- Job: the upper of two hinged frames on an egg cutter. It carries nine parallel wires through the egg. 200,000 a year.
- Datum: its underside when shut (z 0); x 0 at the cradle's axis, forward positive.
- Hinge axis at x −53, z −2.9. Pin 4 mm on the far side, 4.4 mm on the near side; a 4.3 mm knurl passes the near side.
- Inner knuckles fill y ±13.9 and rise to z 1.1.
- Below lies a flat frame top at z −0.4, reaching x 56; that frame's back edge is at x −48.5.
- The cradle, 60 mm across at its foot, stands up through the window to z 23.7; the frame swings down over it.
- A 60 mm egg, laid crosswise, must pass through.
- Wire ring: 1 mm steel, radius 37.8–44.5 about x 0, top face at z 2; M2 x 5 screws at radius 41.15, at 28°, 143°, 208° and 323°. Its anchors reach in to radius 35.5 and up to z 5.
- The frame presses the 0.3 mm wires from z 3 to z 2.5.
- At 100° open, a fixed stop meets its back at x −53.
- Load: 25 N at the tip, both ways. Washed by hand.

The anchors stand up to z 5, but I want a low edge. A flat frame 4.5 mm high with 1.6 mm walls would have its ceiling at 2.9 mm and foul them. So the frame is crowned: 4.5 mm at the edge, rising to 9.5 mm at the window.

That shape, with bosses and lugs in one piece, suits zinc die casting; chrome plating protects it in washing. The window is 68 mm across for the 60 mm egg. Its collar ends in a rounded lip at z 2.65 that presses the wires down.

At the back the frame roofs over the inner knuckles with a hood cut 1.6 mm high, 0.5 mm clear of them. The hood's back face is what lands on the stop. The lugs sit outside, from y 14.1 to 20.3, bored 4.1 mm far and 4.5 mm near.

A pad 8 mm wide and 0.4 mm high under the tip meets the frame below, so the force of closing is taken right at the thumb.

The part in FreeCAD (millimetres):

```python
"""Slicing frame."""

import FreeCAD as App
import Part
from FreeCAD import Vector
from math import atan2, cos, degrees, radians, sin, sqrt, tan

WEDGER_OVAL = (59, 47.5, 80, 8, -48.5)
SLICER_OVAL = (54, 47.5, 72, 2, -53)
CORNER_R, FRAME_CORNER_R = 1, 3
HINGE_X, HINGE_Z = -53, 9.4
KNUCKLE_R = 4
KNUCKLE_HALF = 7.5
LUG_W, LUG_GAP, HEEL_R = 6.2, 0.2, 1
PIN_L = 40
LUG_BORE_D = 4.1
NEAR_BORE_D = 4.5
PLATE_H = 4
FRAME_WALL, FRAME_DRAFT, ROOT_R = 1.6, 2, 0.8
WEDGER_H = 7.5
SLICER_EDGE_H, SLICER_H, SLICER_EDGE_R, SLICER_WINDOW_EDGE_R = 4.5, 9.5, 1.2, 2
DOME_X, DOME_A, DOME_B, DOME_TOP_R = 3, 49, 45.6, 36.5
HOOD_Z = 1.6  # the slicing frame roofs over the inner knuckles; wide open, this hood's edge lies on the base's stop
DOME_ROWS = ((0, 0), (0.45, 0.25), (0.8, 0.58), (1, 1))  # share of the rise, share of the way in
STANDOFF, PAD = 0.4, (1, 8)  # shut, each frame stands off by this much; this one bears only at its front, on its pad
WEDGER_Z = PLATE_H + STANDOFF
SLICER_Z = WEDGER_Z + WEDGER_H + STANDOFF
WINDOW_R, SCREW_ANGLES = 34, (28, -37)
RING_OUT_R = 44.5
RING_SEAT = 2
RING_BACK = 3.8  # a ring stands back from its window, so that water and a washing brush pass between it and the collar
EYE_R = 1
BOSS_D = 4.2
PILOT_D = 1.88
PILOT_FLOOR_D = 1.74
PILOT_DEPTH = 4.7
WEB_T, WEB_Z = 1.4, 3.5
WIRE_D = 0.3
LIP_W, LIP_R, LIP_PRESS = 1.2, 0.5, 0.5
COLLAR_Z = RING_SEAT + EYE_R - LIP_PRESS + WIRE_D / 2


def polar(radius, angle):
    return radius * cos(radians(angle)), radius * sin(radians(angle))


SCREW_R = (WINDOW_R + RING_BACK + RING_OUT_R) / 2
SCREW_PLACES = [polar(SCREW_R, angle + turn) for turn in (0, 180) for angle in SCREW_ANGLES]

WEDGER_LUG_Y = KNUCKLE_HALF + LUG_GAP + LUG_W / 2
SLICER_LUG_Y = WEDGER_LUG_Y + LUG_GAP + LUG_W


def oval(sizes, inset, corner_r, z=0):
    """An egg-shaped outline: a round tip, two flanks and a straight back with rounded corners."""
    tip, half, flank_r, flank_x, back = sizes
    flank = Vector(flank_x, half - flank_r, 0)
    tip_x = (flank.Length**2 - (flank_r - tip) ** 2) / (2 * (flank_r - tip + flank_x))
    flank_r, back = flank_r - inset, back + inset
    # the tip's centre and its end on the flank
    nose = Vector(tip_x, 0, 0)
    forward = (nose - flank).normalize()
    blend = flank + forward * flank_r
    # the corner's centre, its end on the flank and its middle
    rise = sqrt((flank_r - corner_r) ** 2 - (back + corner_r - flank_x) ** 2)
    corner = Vector(back + corner_r, flank.y + rise, 0)
    outward = (corner - flank).normalize()
    end = flank + outward * flank_r
    middle = corner + (outward + Vector(-1, 0, 0)).normalize() * corner_r

    def at(point, side=1):
        return Vector(point.x, side * point.y, z)

    crest, heel = Vector(flank_x, half - inset, 0), Vector(back, corner.y, 0)
    curves = [
        Part.Arc(at(blend, -1), Vector(tip - inset, 0, z), at(blend)),
        Part.Arc(at(blend), at(crest), at(end)),
        Part.Arc(at(end), at(middle), at(heel)),
        Part.LineSegment(at(heel), at(heel, -1)),
        Part.Arc(at(heel, -1), at(middle, -1), at(end, -1)),
        Part.Arc(at(end, -1), at(crest, -1), at(blend, -1)),
    ]
    return Part.Wire([curve.toShape() for curve in curves])


def drafted(sizes, height, edge_r, inset=0):
    """An oval block with sides that lean in and a rounded upper edge."""
    corner_r, lean = FRAME_CORNER_R - inset / 2, height * tan(radians(FRAME_DRAFT))
    foot = oval(sizes, inset, corner_r)
    top = oval(sizes, inset + lean, corner_r - lean, height)
    block = Part.makeLoft([foot, top], True, True)
    return block.makeFillet(edge_r, [e for e in block.Edges if e.BoundBox.ZMin > height - 0.01])


def dome(sink=0):
    """The crown of the slicing frame, from an oval foot to the round window; sunk by a wall, its inside."""
    rows = []
    for rise, way in DOME_ROWS:
        z = SLICER_EDGE_H + rise * (SLICER_H - SLICER_EDGE_H) - sink
        radii = [r + (DOME_TOP_R - r) * way - sink / 2 for r in (DOME_A, DOME_B)]
        rows.append(Part.Wire([Part.Ellipse(Vector(DOME_X * (1 - way), 0, z), *radii).toShape()]))
    return Part.makeLoft(rows, True, False, False, 8)


def turned(points, *fillets):
    """A polygon with some rounded corners, revolved about the Z axis."""
    radii = dict(fillets)
    corners = [Vector(x, 0, z) for x, z in points]
    arcs, ends = [], []
    for i, corner in enumerate(corners):
        radius = radii.get(points[i])
        if radius is None:
            ends.append((corner, corner))
            continue
        before = (corners[i - 1] - corner).normalize()
        after = (corners[(i + 1) % len(corners)] - corner).normalize()
        half = before.getAngle(after) / 2
        start, end = corner + before * (radius / tan(half)), corner + after * (radius / tan(half))
        middle = corner + (before + after).normalize() * (radius / sin(half) - radius)
        arcs.append((i, Part.Arc(start, middle, end).toShape()))
        ends.append((start, end))
    arcs = dict(arcs)
    edges = []
    for i, (start, end) in enumerate(ends):
        if i in arcs:
            edges.append(arcs[i])
        edges.append(Part.LineSegment(end, ends[(i + 1) % len(ends)][0]).toShape())
    return Part.Face(Part.Wire(edges)).revolve(Vector(0, 0, 0), Vector(0, 0, 1), 360)


def bar(x, length, section):
    """A bar along X with a polygon of (y, z) points as its section."""
    outline = [Vector(x, y, z) for y, z in [*section, section[0]]]
    return Part.Face(Part.makePolygon(outline)).extrude(Vector(length, 0, 0))


def lugs(profile, y):
    """Two hinge lugs of one side profile, drafted both ways from the parting."""
    wide = LUG_W / 2
    slim = wide - SLICER_H * tan(radians(FRAME_DRAFT / 2))
    pair = []
    for middle in (y, -y):
        section = [
            (middle - wide, 0),
            (middle - slim, SLICER_H),
            (middle + slim, SLICER_H),
            (middle + wide, 0),
            (middle + slim, -SLICER_H),
            (middle - slim, -SLICER_H),
        ]
        pair.append(bar(HINGE_X - 3 * KNUCKLE_R, 6 * KNUCKLE_R, section).common(profile))
    return pair


def ring_room(room, ceiling):
    """The room under a frame, less the collar and screw bosses that stand in it"""
    spread = SLICER_H * tan(radians(FRAME_DRAFT))
    lip, root = (WINDOW_R + LIP_W, COLLAR_Z), (WINDOW_R + FRAME_WALL, ceiling - ROOT_R / 2)
    dx, dz = polar(FRAME_WALL * 2, 20)
    collar = turned(
        [(0, COLLAR_Z), lip, root, (root[0] + dx, root[1] + dz), (0, SLICER_H)],
        (root, ROOT_R),
        (lip, LIP_R),
    )
    room = room.cut(collar)
    for x, y in SCREW_PLACES:
        room = room.cut(Part.makeCone(BOSS_D / 2, BOSS_D / 2 + spread, SLICER_H, Vector(x, y, RING_SEAT)))
    web_l = SCREW_R - WINDOW_R
    web = bar(
        WINDOW_R,
        web_l,
        [
            (-WEB_T / 2, WEB_Z),
            (WEB_T / 2, WEB_Z),
            (WEB_T / 2 + spread, WEB_Z + SLICER_H),
            (-WEB_T / 2 - spread, WEB_Z + SLICER_H),
        ],
    )
    for x, y in SCREW_PLACES:  # webs tie the bosses to the collar
        room = room.cut(web.rotated(Vector(0, 0, 0), Vector(0, 0, 1), degrees(atan2(y, x))))
    for x, y in SCREW_PLACES:
        room = room.fuse(Part.makeCone(PILOT_D / 2, PILOT_FLOOR_D / 2, PILOT_DEPTH, Vector(x, y, RING_SEAT)))
    return room


def window(top, edge_r):
    """The window, with a rounded upper edge and lip."""
    lip, mouth = (WINDOW_R, COLLAR_Z), (WINDOW_R + (top - COLLAR_Z) * tan(radians(FRAME_DRAFT)), top)
    return turned(
        [(0, 0), (WINDOW_R + LIP_W / 2, COLLAR_Z), lip, mouth, (RING_OUT_R, top), (RING_OUT_R, top + 1), (0, top + 1)],
        (mouth, edge_r),
        (lip, LIP_R),
    )


axis_z, back = HINGE_Z - SLICER_Z, WEDGER_OVAL[-1]
heel = (HINGE_X - KNUCKLE_R + SLICER_EDGE_H * tan(radians(FRAME_DRAFT)), SLICER_EDGE_H)
knuckle = Part.Arc(
    Vector(HINGE_X - KNUCKLE_R, PIN_L, axis_z),
    Vector(HINGE_X, PIN_L, axis_z - KNUCKLE_R),
    Vector(HINGE_X + KNUCKLE_R, PIN_L, axis_z),
).toShape()
sides = Part.makePolygon(
    [
        Vector(HINGE_X + KNUCKLE_R, PIN_L, axis_z),
        Vector(HINGE_X + KNUCKLE_R + 0.1, PIN_L, 0),
        Vector(HINGE_X + KNUCKLE_R + 0.1, PIN_L, SLICER_EDGE_H),
        Vector(heel[0], PIN_L, heel[1]),
        Vector(HINGE_X - KNUCKLE_R, PIN_L, 0),
        Vector(HINGE_X - KNUCKLE_R, PIN_L, axis_z),
    ]
)
lug = Part.Face(Part.Wire([knuckle, *sides.Edges])).extrude(Vector(0, -2 * PIN_L, 0))
heel_middle = Vector(heel[0], 0, heel[1])
lug = lug.makeFillet(HEEL_R, [e for e in lug.Edges if (e.CenterOfMass - heel_middle).Length < 0.01])

inside = drafted((*SLICER_OVAL[:-1], back), SLICER_EDGE_H - FRAME_WALL, ROOT_R, FRAME_WALL).fuse(dome(FRAME_WALL))

hood_x, hood_y = back - HINGE_X, SLICER_LUG_Y - LUG_W / 2
hood_lean = HOOD_Z * tan(radians(FRAME_DRAFT / 2))
hood = Part.makeWedge(
    HINGE_X - hood_x,
    0,
    -hood_y,
    -hood_y + hood_lean,
    HINGE_X - hood_x + hood_lean,
    HINGE_X + hood_x,
    HOOD_Z,
    hood_y,
    hood_y - hood_lean,
    HINGE_X + hood_x - hood_lean,
).rotated(Vector(0, 0, 0), Vector(1, 0, 0), 90)
hood = hood.makeFillet(
    CORNER_R, [e for e in hood.Edges if e.BoundBox.ZMin > HOOD_Z - 0.01 and e.BoundBox.XLength < 0.01]
)

pad = Part.makeBox(
    *PAD, STANDOFF, Vector(SLICER_OVAL[0] - FRAME_WALL / 2 - 0.1 - PAD[0] / 2, -PAD[1] / 2, -STANDOFF)
)
pad = pad.makeFillet(STANDOFF, [e for e in pad.Edges if e.BoundBox.ZLength > STANDOFF / 2])

lug_bore = Part.makeCylinder(LUG_BORE_D / 2, 2 * PIN_L, Vector(HINGE_X, -PIN_L, axis_z), Vector(0, 1, 0))
near_bore = Part.makeCylinder(NEAR_BORE_D / 2, PIN_L, Vector(HINGE_X, -PIN_L, axis_z), Vector(0, 1, 0))

frame = drafted(SLICER_OVAL, SLICER_EDGE_H, SLICER_EDGE_R).fuse(dome()).cut(hood)
for part in lugs(lug, SLICER_LUG_Y):
    frame = frame.fuse(part)
frame = (
    frame.cut(ring_room(inside, SLICER_H - FRAME_WALL))
    .cut(window(SLICER_H, SLICER_WINDOW_EDGE_R))
    .fuse(pad)
    .cut(lug_bore)
    .cut(near_bore)
    .removeSplitter()
)

result = frame
Part.show(result)
```
